Two servo motors lie across the turning frame of a palletizing robot, and their rear ends are its widest points, where pallets and trucks may knock them. Each needs a guard over its 180 mm square rear face, where a 46 mm hole in the middle lies open to the resolver; it is fixed by four M5 threads, 14 mm deep, on a 168 mm circle at the middles of the sides. The motor's fixing screws, with 18 mm heads on a 215 mm circle at the corners, must stay open to a long straight key; the guard may stand out 50 mm at most, and 400 are needed a year in hosed-down, dusty plants.

A thin sheet lid would pass a knock straight on to the motor's end. I want a stiff shell with some depth, so I cast it in A356 aluminium. At 400 a year a sand pattern pays, and a die would not.

The hood is 45 deep and has a roof of 8.5 to 10 mm. Behind the roof it is hollow for 35 mm, which saves weight and keeps the section even enough to pour. The sides lean by 1.5° so that the pattern draws.

Its corners are cut off, to 96.4 from the middle on the diagonal. The motor's screw heads start at 98.5, so the key passes alongside.

The rim is about 14 thick at the flats, and there the four M5 × 55 screws run through its full depth, 10 mm into the motor. Only the rim is faced and the holes drilled.

Past a bare metal rim and its screws, hosed water could creep to the open resolver. I therefore have the hood fitted with a closed 2 mm bead of flange sealant on the rim, inside the four screw holes, where 4.25 mm of land is left. A gasket would not do: the screw heads already stand out the full 50.

CAD program (CadQuery, mm):

```python
"""Motor hood."""

import cadquery as cq

DRAFT = 1.5
CLEAR = {3: 3.4, 4: 4.5, 5: 5.5, 6: 6.6, 8: 9, 10: 11, 12: 13.5, 16: 17.5, 20: 22, 24: 25}

HOOD_DEPTH = 45

# Centres of the corner rounds, counter-clockwise
HOOD_OUTLINE = [(78, 40), (40, 78), (-40, 78), (-78, 40), (-78, -40), (-40, -78), (40, -78), (78, -40)]
HOOD_ROOM = [(65, 35), (35, 65), (-35, 65), (-65, 35), (-65, -35), (-35, -65), (35, -65), (65, -35)]

# The rim is fitted on a closed 2 mm bead of flange sealant, inside the screw holes
hood = cq.Workplane("XY").polyline(HOOD_OUTLINE).close().offset2D(12 + 1).extrude(HOOD_DEPTH, taper=DRAFT)

room = (
    cq.Workplane("XY")
    .polyline(HOOD_ROOM)
    .close()
    .offset2D(12)
    .extrude(HOOD_DEPTH - 10, taper=3)
    .faces(">Z")
    .edges()
    .fillet(5)
)

# Shallow round recess in the top, with a sloping side
top_down = cq.Plane(origin=(0, 0, HOOD_DEPTH), xDir=(1, 0, 0), normal=(0, 0, -1))
recess = cq.Workplane(top_down).circle(36).extrude(1.5, taper=30)

hood = hood.cut(room).cut(recess)

# Screw holes
hood = (
    hood.faces(">Z")
    .workplane(origin=(0, 0, HOOD_DEPTH))
    .polarArray(84, 0, 360, 4)
    .hole(CLEAR[5])
)

result = hood
```
